Design the lower finger cap of a small flying spinner. It stays still in the hand while the cage turns round it, and it is also the foot on which the toy lands. Its finger face is height 0.

Neighbours, all on one axis:

- Spindle: ends at height 1.7. It is 1.8 mm across, knurled to 1.92, up to 4.2, and 2.0 mm plain above.
- Washer: 5 mm across, with its underside at 7.0. The cap must support it there, because it carries the propeller at rest.
- Propeller: turns above height 7.6.
- Cage: leaves an opening of 42 mm round the cap.

The thumb presses up with 30 N, as far as 3 mm off centre. The toy weighs about 18 g and often falls 1 m onto hard floors. We build 300,000 a year.

Thumb and floor load this cap differently. The thumb's 30 N lands within 3 mm of the axis, on a disc of radius 4.5, and goes through a 0.9 mm floor into the spindle's end. A landing can catch the rim, so the cap is a wheel, 28 mm across and 3.5 high, with eight spokes that can spring. A rib behind each spoke falls from height 4.9 at the boss to 1.9 at the rim, following the bending load. Whether the rim survives 1 m falls has to be tested.

The boss is 4.4 mm across and takes the spindle 5.3 mm deep. It grips the knurl with a 1.78 mm bore and the plain part with 1.98, which steadies the cap against tilting. Its end carries the washer at 7.0.

The face is dished by 0.8 mm to centre the thumb. ABS is stiff enough to hold the press fit, and every opening faces up or down, so a plain two-part mould makes it.

The model, in FreeCAD:

```python
"""Lower cap."""

import FreeCAD as App
import Part
from FreeCAD import Vector

ROOT_ROUND = 0.35
CAP_T = 1.0
VENT_D = 0.9
FOOT_R, FOOT_H, FOOT_RING_R, FOOT_DISC_R, FOOT_SPOKES, FOOT_SPOKE_W = 14.0, 3.5, 8.8, 4.5, 8, 1.2  # lower cap
FOOT_DISH, FOOT_BOSS_D = 0.8, 4.4  # the dish centres the finger, and the spokes spring in a landing
FOOT_RIB_W, FOOT_RIB_ROOT_Z, FOOT_RIB_END_Z = 1.1, 5.0, 1.8  # behind each spoke
SPINDLE_D, KNURL_D, CAP_PRESS = 2.0, 1.8, 0.02  # the knurls' crests rise to 1.92 and are not drawn
SPINDLE_FOOT_Z = 1.7
LOW_KNURL_Z = 4.2
WASHER_T = 0.3
SPIGOT_Z = 7.3
FOOT_BOSS_Z = SPIGOT_Z - WASHER_T


def make_profile(points, y=0):
    """A face in the XZ plane, moved to y."""
    corners = [Vector(x, y, z) for x, z in points]
    return Part.Face(Part.makePolygon(corners + corners[:1]))


def circular_edges(shape, radius, z):
    return [e for e in shape.Edges if isinstance(e.Curve, Part.Circle)
            and abs(e.Curve.Radius - radius) < 1e-4 and abs(e.Curve.Center.z - z) < 1e-4]


def polar_copies(shape):
    return [shape.rotated(Vector(0, 0, 0), Vector(0, 0, 1), i * 360 / FOOT_SPOKES) for i in range(FOOT_SPOKES)]


def make_lower_cap():
    hole, mouth, rim = (KNURL_D - CAP_PRESS) / 2, (SPINDLE_D - CAP_PRESS) / 2, FOOT_R - CAP_T - 0.1
    rib = make_profile([
        (FOOT_BOSS_D / 2 - 0.4, FOOT_DISH + CAP_T / 2), (FOOT_DISC_R, FOOT_DISH + CAP_T / 2),
        (rim + 0.4, CAP_T / 2), (rim + 0.4, FOOT_RIB_END_Z), (FOOT_BOSS_D / 2 - 0.4, FOOT_RIB_ROOT_Z),
    ], -FOOT_RIB_W / 2).extrude(Vector(0, FOOT_RIB_W, 0))

    # the boss takes the spindle from above, down to a floor through which its end shows
    section = make_profile([
        (VENT_D / 2, FOOT_DISH), (FOOT_DISC_R - 0.5, FOOT_DISH), (rim - 0.5, 0), (FOOT_R, 0), (FOOT_R, CAP_T),
        (FOOT_R - 0.05, FOOT_H), (rim + 0.05, FOOT_H), (rim, CAP_T),
        (FOOT_DISC_R - 0.5, FOOT_DISH + CAP_T), (FOOT_BOSS_D / 2 + 0.1, FOOT_DISH + CAP_T),
        (FOOT_BOSS_D / 2, FOOT_BOSS_Z), (mouth + 0.2, FOOT_BOSS_Z), (mouth, FOOT_BOSS_Z - 0.3),
        (mouth, LOW_KNURL_Z + 0.15), (hole, LOW_KNURL_Z), (hole, SPINDLE_FOOT_Z), (VENT_D / 2, SPINDLE_FOOT_Z),
    ])
    cap = section.revolve(Vector(0, 0, 0), Vector(0, 0, 1), 360)
    cap = cap.makeFillet(0.4, circular_edges(cap, FOOT_R, 0))
    cap = cap.makeFillet(ROOT_ROUND, circular_edges(cap, FOOT_BOSS_D / 2 + 0.1, FOOT_DISH + CAP_T))

    wheel = Part.makeCylinder(rim - 0.2, FOOT_H)
    wheel = wheel.cut(Part.makeCylinder(FOOT_RING_R + FOOT_SPOKE_W / 2, FOOT_H))
    wheel = wheel.fuse(Part.makeCylinder(FOOT_RING_R - FOOT_SPOKE_W / 2, FOOT_H))
    wheel = wheel.cut(Part.makeCylinder(FOOT_DISC_R, FOOT_H))
    spoke = Part.makeBox(FOOT_R, FOOT_SPOKE_W, FOOT_H, Vector(0, -FOOT_SPOKE_W / 2, 0))
    wheel = wheel.cut(polar_copies(spoke))
    windows = []
    for window in wheel.Solids:
        upright = [e for e in window.Edges if e.BoundBox.ZLength > FOOT_H / 2]
        windows.append(window.makeFillet(0.4, upright))

    return cap.cut(windows).multiFuse(polar_copies(rib)).removeSplitter()


result = make_lower_cap()
Part.show(result)
```
